We need 50,000 nuts a year that turn at 3 rpm, greased, inside a valve actuator at 0 to 50 °C and drive a non-turning steel spindle with 500 N, or up to 1,000 N by hand key. The spindle has a 12 mm shank and, starting 4 mm above it, a Tr10 x 2 thread; with heights from the valve neck's foot, the shank must stop against the nut at 100 mm and a 15 mm washer on the spindle's top at 113. Needle thrust bearings, 15 x 28 mm, end at 90.5 below and start at 102 above, 15 mm bores guide the nut from 81.5 to 86.5 and from 106.1 to 109.1, and a gear from 94 to 102, with a 19 mm bore and flats 17 mm apart, brings up to 1.6 Nm.

The nut turns under load against a steel spindle, so I make it of brass, which runs well on steel and is quick to turn. At the upper stop only 13 - 4 = 9 mm of thread is engaged, or 4.5 turns: 1,000 / (4.5 × π × 9 × 1) = 7.9 MPa.

A 27 mm collar carries the thrust both ways. Its underside bears on the lower bearing, and its top lifts the gear against the upper one. Journals of 14.94 mm at both ends run in the 15 mm bores and keep the nut upright.

Below the thread the bore opens to 12.4 mm. The shank enters it, meets the step at 100 mm as the upper stop, and leaves room for grease.

Two milled flats, 16.9 mm apart, drive the nut without a key. The torque puts about 1.6 Nm / 5.6 mm = 290 N on each. Half a flat, 4.2 x 7.5 mm, takes that at 9 MPa on average.

CAD program (FreeCAD, mm):

```python
"""Drive nut. The solid's z = 0 is the nut's own foot, 83.5 mm above the valve neck's foot, from which the constants give heights."""

from math import radians, tan

import FreeCAD as App
import Part
from FreeCAD import Vector

THREAD_D = 10
LEAD = 2
THREAD_ROOT = 0.65
REST = 86.5
BEARING_HEIGHT = 4
JOURNAL_D = 15
SHANK_D = 12
NUT_Z, NUT_STEP, NUT_TOP, NUT_COLLAR_D, NUT_SEAT_D, NUT_FLATS = 83.5, 100, 113, 27, 19, 17
OUTPUT_Z = 94
OUTPUT_WIDTH = 8


def outline(corners):
    """A closed wire through corners of (x, z), upright in the XZ plane."""
    points = [Vector(x, 0, z) for x, z in corners]
    return Part.makePolygon(points + points[:1])


def turned(profile):
    """A profile of (diameter, z), revolved about the Z axis."""
    corners = [(0, profile[0][1]), *[(d / 2, z) for d, z in profile], (0, profile[-1][1])]
    return Part.Face(outline(corners)).revolve(Vector(0, 0, 0), Vector(0, 0, 1), 360)


def from_foot(profile):
    return [(d, z - profile[0][1]) for d, z in profile]


NUT_PROFILE = from_foot([
    (JOURNAL_D - 0.66, NUT_Z), (JOURNAL_D - 0.06, NUT_Z + 0.3), (JOURNAL_D - 0.06, REST + BEARING_HEIGHT), (NUT_COLLAR_D, REST + BEARING_HEIGHT),
    (NUT_COLLAR_D, OUTPUT_Z), (NUT_SEAT_D - 0.1, OUTPUT_Z), (NUT_SEAT_D - 0.1, OUTPUT_Z + OUTPUT_WIDTH - 0.5), (JOURNAL_D - 0.06, OUTPUT_Z + OUTPUT_WIDTH - 0.5),
    (JOURNAL_D - 0.06, NUT_TOP - 0.5), (JOURNAL_D - 1.06, NUT_TOP)])


def thread_groove(root_d, open_d, origin, z0, z1):
    """The right-hand groove of the trapezoidal thread, a turn at a time from z0 to z1."""
    half = THREAD_ROOT / 2 + abs(open_d - root_d) / 2 * tan(radians(15))
    section = [(root_d / 2, -THREAD_ROOT / 2), (open_d / 2, -half), (open_d / 2, half), (root_d / 2, THREAD_ROOT / 2)]
    helix = Part.Wire(Part.makeHelix(LEAD, LEAD, THREAD_D / 2).Edges)
    turn = helix.makePipeShell([outline(section)], True, True)
    return [turn.translated(Vector(0, 0, z - origin)) for z in range(z0, z1, LEAD)]


nut = turned(NUT_PROFILE)

# the two flats above the collar
flat = Part.makeBox(20, 12 - (NUT_FLATS / 2 - 0.05), NUT_TOP - OUTPUT_Z,
                    Vector(-10, NUT_FLATS / 2 - 0.05, OUTPUT_Z - NUT_Z))
nut = nut.cut(flat)
nut = nut.cut(flat.rotated(Vector(0, 0, 0), Vector(0, 0, 1), 180))
nut = nut.removeSplitter()

nut = nut.cut(Part.makeCylinder((THREAD_D - LEAD) / 2, NUT_TOP - NUT_Z))
nut = nut.cut(Part.makeCylinder((SHANK_D + 0.4) / 2, NUT_STEP - NUT_Z))  # room for the shank, and the thread's store of grease
for turn in thread_groove(THREAD_D + 0.5, THREAD_D - LEAD - 0.2, NUT_Z, NUT_STEP - 3, NUT_TOP + LEAD):
    nut = nut.cut(turn)

result = nut
Part.show(result)
```
